Oil for a hand-pumped hydraulic cutter must stay free of air while the tool lies on its side in a van. It is kept in a closed flexible vessel round the pump, inside a vented metal can. Design the vessel; heights are from the lower edge of its lower seat.
- It holds 320 cm³ of mineral oil and gives up 136 cm³ at each full cut, without drawing air. Pump parts inside displace about 80 cm³.
- Lower seat: a groove 79 mm in diameter and 6 mm wide, in an 82 mm spigot that ends at 11 mm.
- Upper seat: a groove 25 mm in diameter, from 103.5 to 109.5 mm, in a 28 mm shank.
- The can is pushed on afterwards, from above. It is 85 mm inside up to 88 mm, narrows to 31 mm at 103 mm, and surrounds both grooves.
- Both seats must be oil-tight with no other parts.
- Production is 600 a year.

The vessel has to shrink by 136 cm³ as oil leaves, so it is a thin bag of nitrile rubber, which stands mineral oil. The wall is 1.2 mm and folds inward easily.

It follows the can's shape to use the room. The 82 mm bore holds 5,281 mm² × 74 mm = 391 cm³ above the spigot and the cone about 38 cm³ more. Less 80 cm³ for the pump, some 350 cm³ is left for a 320 cm³ fill.

A bead at each end does the sealing. Each is 3.6 mm thick where groove and can leave 3.0 mm, so the can squeezes it by a sixth. The beads are 3 mm high in 6 mm grooves, which gives the squeezed rubber somewhere to go. Each has a ramp on its upper side, where the can arrives, so that the can rides up onto it and does not shear it off.

The bag is compression-moulded and stripped off its core. The mould parts at the lower rim, so no flash crosses a sealing face.

CAD program (build123d, mm):

```python
"""Bladder. Holds the oil without air and shrinks as it leaves; the can rides up a ramp onto each bead and squeezes it into its groove."""

from build123d import *

HEAD_Z = 210
COLLAR_FLOOR_H = 51
SHIM_T = 1
CYLINDER_Z = HEAD_Z + COLLAR_FLOOR_H + SHIM_T
VALVE_BLOCK_D = 88
CYLINDER_H = 139
SPIGOT_GROOVE = (79, 117, 6)
CAN_WALL = 1.5
NECK_D = 34
NECK_Z = 483
CAN_SHOULDER_Z = 468
BLADDER_BORE, BLADDER_WALL, BEAD_H, BEAD_SQUEEZE = 82, 1.2, 3, 0.6
BARREL_Z = CYLINDER_Z + CYLINDER_H
SHANK_D = 28
NECK_GROOVE = (25, 81.5, 6)


def outline(corners):
    """A polygon, rounded at the corners that give a radius."""
    with BuildSketch() as sketch:
        with BuildLine():
            Polyline([corner[:2] for corner in corners], close=True)
        make_face()
        for x, y, radius in (corner for corner in corners if len(corner) == 3):
            fillet(sketch.vertices().sort_by_distance((x, y, 0))[0], radius)
    face = sketch.face()
    return face if face.normal_at().Z > 0 else -face


def turned(contour, *grooves):
    """The solid inside a contour about Z, less its grooves."""
    with BuildPart() as part:
        with BuildSketch(Plane.XZ):
            add(outline([(0, contour[0][1]), *contour, (0, contour[-1][1])]))
            for root, start, width in grooves:
                with Locations((root / 2, start)):
                    Rectangle(root, width, align=Align.MIN, mode=Mode.SUBTRACT)
        revolve(axis=Axis.Z)
    return part.part


BLADDER_Z = CYLINDER_Z + SPIGOT_GROOVE[1]
BLADDER_SHOULDER_H, BLADDER_NECK_H, BLADDER_H = CAN_SHOULDER_Z - 4 - BLADDER_Z, NECK_Z - 4 - BLADDER_Z, BARREL_Z + sum(NECK_GROOVE[1:]) - BLADDER_Z
LOWER_BEAD_R, UPPER_BEAD_R = (d / 2 - CAN_WALL + BEAD_SQUEEZE for d in (VALVE_BLOCK_D, NECK_D))


def bladder_wall(wall):
    return [(BLADDER_BORE / 2 + wall, BLADDER_SHOULDER_H + 0.6 * wall, 4 + wall), (SHANK_D / 2 + wall, BLADDER_NECK_H + 0.6 * wall, 4 - wall)]


BLADDER_INSIDE = [(SPIGOT_GROOVE[0] / 2, 0), (SPIGOT_GROOVE[0] / 2, BEAD_H), (BLADDER_BORE / 2, BEAD_H), *bladder_wall(0),
                  (SHANK_D / 2, BLADDER_H - BEAD_H), (NECK_GROOVE[0] / 2, BLADDER_H - BEAD_H), (NECK_GROOVE[0] / 2, BLADDER_H)]
BLADDER_OUTSIDE = [(LOWER_BEAD_R, 0), (LOWER_BEAD_R, BEAD_H - 1), (BLADDER_BORE / 2 + BLADDER_WALL, BEAD_H + 1.5), *bladder_wall(BLADDER_WALL),
                   (SHANK_D / 2 + BLADDER_WALL, BLADDER_H - BEAD_H - 0.5), (UPPER_BEAD_R, BLADDER_H - BEAD_H + 0.5), (UPPER_BEAD_R, BLADDER_H - 1),
                   (UPPER_BEAD_R - BEAD_SQUEEZE, BLADDER_H)]

with BuildPart() as part:
    add(turned(BLADDER_OUTSIDE))
    add(turned(BLADDER_INSIDE), mode=Mode.SUBTRACT)

result = part.part
```
